- Reaches from the carriage inside a pump, through a slot, to the foot of a syringe's piston.
- Datum: front plate's front face, slot's centre plane, and the plane on which the piston's foot stands (mm).
- Syringe axis: 15.5 in front. A captive M5 thumbscrew comes from below into the foot. Its neck is 4 across and 8 long, its thread 7 long.
- Slot: 10.4 wide, 73 high; travel at least 60.
- A fixed 4 mm rod stands in the slot, axis 2.5 behind the front face.
- Carriage: face 24 behind, with a channel 8.06 wide and 1 deep; M4 threads 8.5 and 22.5 above the foot's plane.
- The plate's back is at 12; M4 screw heads, 4 high, must pass it. The guide block's edge is 6 to the left.
- Load: 150 N down at the syringe.
- Wet with ethanol and bleach; 1,000 yearly.

This is an L, wetted by drips, so I cast it in stainless 316, mill the mating faces and passivate it. Milled from solid, over half of the block would become chips.

The arm is 9.6 mm wide, which leaves 0.4 mm a side in the slot, and 9 mm high, which leaves 64 mm of travel. A 5 mm hole passes the rod. There the section is weakest: 150 N x 18 mm on 4.6 x 9 mm gives about 45 MPa with the rounded edges.

The post is 8 mm thick, so screw heads pass the plate with 1 mm to spare. Its tongue, 8 mm wide and 1.5 high, stands on the channel's floor and keeps the arm square.

Under the foot's pad a 6.8 mm counterbore, 7 mm deep, holds the thumbscrew's whole thread. Only 2.5 mm of M5 remains below. The screw therefore leaves the arm's thread before it enters the foot, and the two cannot jack apart.

The part in build123d (millimetres):

```python
"""Arm. x = 0 is the slot's centre plane and y = 0 the plate's front face; z = 0 is the arm's underside, 9.5 below the plane on which the piston's foot stands."""

from build123d import *

CLEAR = {1.6: 1.8, 3: 3.4, 4: 4.5}
UP = (0, 0, 1)
BACK = (0, 1, 0)
ON, UNDER = (Align.CENTER, Align.CENTER, Align.MIN), (Align.CENTER, Align.CENTER, Align.MAX)
PLATE_T = 12
ROD_D = 4
ROD_Y = 2.5
ROD_PLAY = 1
SYRINGE_Y = -15.5
ARM_W = 9.6
ARM_H = 9
ARM_PAD = 0.5
SEAT_D, SEAT_DEPTH = 6.8, 7  # room for the piston screw's thread, under the pad on which the piston's foot stands
POST_T = 8
POST_H = 38
POST_FILLET = 3
ARM_SCREWS = (18, 32)
TONGUE_W = 8
TONGUE_H = 1.5
CHANNEL = 1
RAIL_SINK = 1
RUNNER_TOP = 13
RAIL_Y = PLATE_T - RAIL_SINK
CARRIAGE_Y = (RAIL_Y + RUNNER_TOP, 59)
POST_Y = CARRIAGE_Y[0] + CHANNEL


def at(x, y, z, out=UP):
    """A place on a face whose normal is out."""
    return Plane((x, y, z), z_dir=out).location


def hole(d, depth, *places):
    with Locations(*places):
        Cylinder(d / 2, depth, align=UNDER, mode=Mode.SUBTRACT)


def arm_casting(stock=0):
    """The arm before it is drilled; stock lies on the faces that are milled."""
    post = POST_Y - POST_T
    with BuildPart() as arm:
        with BuildSketch():
            SlotCenterPoint((0, (SYRINGE_Y + post) / 2), (0, post), ARM_W)
        extrude(amount=ARM_H)
        fillet(arm.edges().filter_by(Plane.XY), 0.8)
        with BuildSketch(Plane.XY.offset(ARM_H / 2)):
            with Locations((0, SYRINGE_Y)):
                Circle(ARM_W / 2)
        extrude(amount=ARM_H / 2 + ARM_PAD + stock)
        with BuildSketch(Plane.YZ) as side:  # post that is screwed to the carriage
            with Locations((POST_Y + stock, 0)):
                Rectangle(POST_T + stock, POST_H + stock, align=(Align.MAX, Align.MIN))
                Rectangle(POST_T + stock + POST_FILLET + 1, ARM_H, align=(Align.MAX, Align.MIN))
            fillet(side.vertices().sort_by_distance((post, ARM_H))[0], POST_FILLET)
        extrude(amount=ARM_W / 2, both=True)
    return arm.part


top = ARM_H + ARM_PAD
with BuildPart() as arm:
    add(arm_casting())
    hole(SEAT_D, SEAT_DEPTH, (0, SYRINGE_Y, top))
    hole(5, top, (0, SYRINGE_Y, top))
    hole(ROD_D + ROD_PLAY, top, (0, ROD_Y, top))
    with Locations(*[(side * (TONGUE_W + ARM_W) / 2, POST_Y, 0) for side in (-1, 1)]):  # tongue for the carriage's channel
        Box(ARM_W, 2 * TONGUE_H, POST_H, align=ON, mode=Mode.SUBTRACT)
    hole(CLEAR[4], POST_T, *[at(0, POST_Y, z, BACK) for z in ARM_SCREWS])

result = arm.part
```
